- Wheel of a toy monster truck, under a soft tyre; it should look deep and open from outside.
- Datum: the middle of the tread, on the wheel's axis; plus is outward.
- Drive stub: hexagon, 4 mm across flats, from −13.7 to −9.85 mm. The wheel is pushed on by a child and must stay on without a screw.
- Tyre: 27 mm wide, bore 39.1 mm at the middle and narrower toward its lips. It has 20 windows round the middle, each at least 3.5 × 2.9 mm (round × across) at 20 mm radius. It must not slip round.
- The arm behind: a face at −13.9 mm round the stub; a boss reaching −13.5 mm, between 8.8 and 13.4 mm from the axis.
- 9 N on the tread, 34 mN m at stall.
- 200,000 a year.

The tyre's bore fixes the rim: at 40 mm across it stretches the tyre by a little over 2%, enough to hold it. Stretch alone might let it creep, so 20 lugs, 3.2 × 2.6 mm and 1 mm high, stand in its windows and carry the torque.

The body is a cup in moulded ABS, open outward, with 1.2 mm walls. Its floor lies at −12 mm, well back for the deep look. A ring on the back reaches −12.8 mm and still clears the arm's boss by 0.7 mm.

The rim tapers by 0.15 mm each way from the lugs, so the mould parts through their middle and needs no slides. The hub is 7.2 mm across and reaches back to −13.7 mm, 0.2 mm off the arm. Its hexagon is 4 mm deep, with six crush ribs that are 0.2 mm tight. They flatten on the stub, so a child's push gives a firm fit whatever the moulding scatter.

The model, in FreeCAD:

```python
"""Wheel."""

import math
import FreeCAD as App
import Part
from FreeCAD import Vector

DRAFT = 0.6
SNUG, CRUSH, CRUSH_RIB_D = 0.02, 0.2, 0.5  # on the diameter of a push fit: its hole is tight by SNUG, its ribs by CRUSH, twice a moulding's scatter
LEAD = 0.3  # lead-in chamfer
TRACK = 72
BLOCKS = 20
RIM_R, RIM_TOP, RIM_KNEE, CUP_R, CUP_FLOOR, CUP_WALL = 20, 7, -6.5, 14.5, -12, 1.2
CUP_RING_R, CUP_RING_H, LUG, LUG_R = 9, 0.8, (3.2, 2.6), 21
RIM_TAPER, HUB_D, HEX_AF, HEX_L = 0.15, 7.2, 4, 4
STUB_AT = 22.3
Z = Vector(0, 0, 1)


def polar(r, degrees):
    return r * math.cos(math.radians(degrees)), r * math.sin(math.radians(degrees))


def turned(profile, at=Vector(0, 0, 0)):
    """Revolves a profile of (radius, height) about Z through `at`."""
    points = [at + Vector(r, 0, z) for r, z in profile]
    return Part.Face(Part.makePolygon(points + points[:1])).revolve(at, Z, 360)


def hexagon(across_flats, z):
    corner_r = across_flats / 2 / math.cos(math.radians(30))
    return Part.makePolygon([Vector(*polar(corner_r, 60 * k), z) for k in [0, 1, 2, 3, 4, 5, 0]])


def crush_ribs(z, d, length, count):
    """Ribs along a hole that flatten on a peg of diameter d, so that it grips whatever the scatter."""
    r, lead = CRUSH_RIB_D / 2, LEAD / 2
    rib = turned([(0, length), (r, length), (r, 2 * lead), (r - lead, lead), (0, lead)],
                 Vector((d - CRUSH + CRUSH_RIB_D) / 2, 0, z))
    return [rib.rotated(Vector(0, 0, 0), Z, 360 * (k + 0.5) / count) for k in range(count)]


def make_wheel():
    """A cup that is open outward; its lugs stand in the tyre's windows."""
    end, floor = STUB_AT - TRACK / 2, CUP_FLOOR + CUP_WALL
    knee = top = RIM_R - RIM_TAPER
    cup = turned([(0, end), (HUB_D / 2, end), (HUB_D / 2, CUP_FLOOR), (CUP_R, CUP_FLOOR), (knee, RIM_KNEE), (RIM_R, 0), (top, RIM_TOP),
                  (top - 1, RIM_TOP), (knee - CUP_WALL, RIM_KNEE + 0.5), (CUP_R - 0.5, floor), (HUB_D / 2, floor),
                  (HUB_D / 2 - LEAD, end + HEX_L + CUP_WALL), (0, end + HEX_L + CUP_WALL)])

    ring_at = Vector(0, 0, CUP_FLOOR - CUP_RING_H)
    ring = Part.makeCylinder(CUP_RING_R + 0.5, CUP_RING_H, ring_at).cut(
        Part.makeCylinder(CUP_RING_R - 0.5, CUP_RING_H, ring_at))

    lug = Part.makeBox(LUG_R - RIM_R + 0.5, *LUG, Vector(RIM_R - 0.5, -LUG[0] / 2, -LUG[1] / 2))
    lugs = [lug.rotated(Vector(0, 0, 0), Z, 360 * k / BLOCKS) for k in range(BLOCKS)]

    mouth = HEX_AF - SNUG
    narrowing = 2 * HEX_L * math.tan(math.radians(DRAFT))
    socket = Part.makeLoft([hexagon(mouth, end), hexagon(mouth - narrowing, end + HEX_L)], True, True)

    wheel = cup.multiFuse([ring, *lugs]).removeSplitter().cut(socket)
    return wheel.multiFuse(crush_ribs(end, HEX_AF, HEX_L, 6)).removeSplitter()


result = make_wheel()
Part.show(result)
```
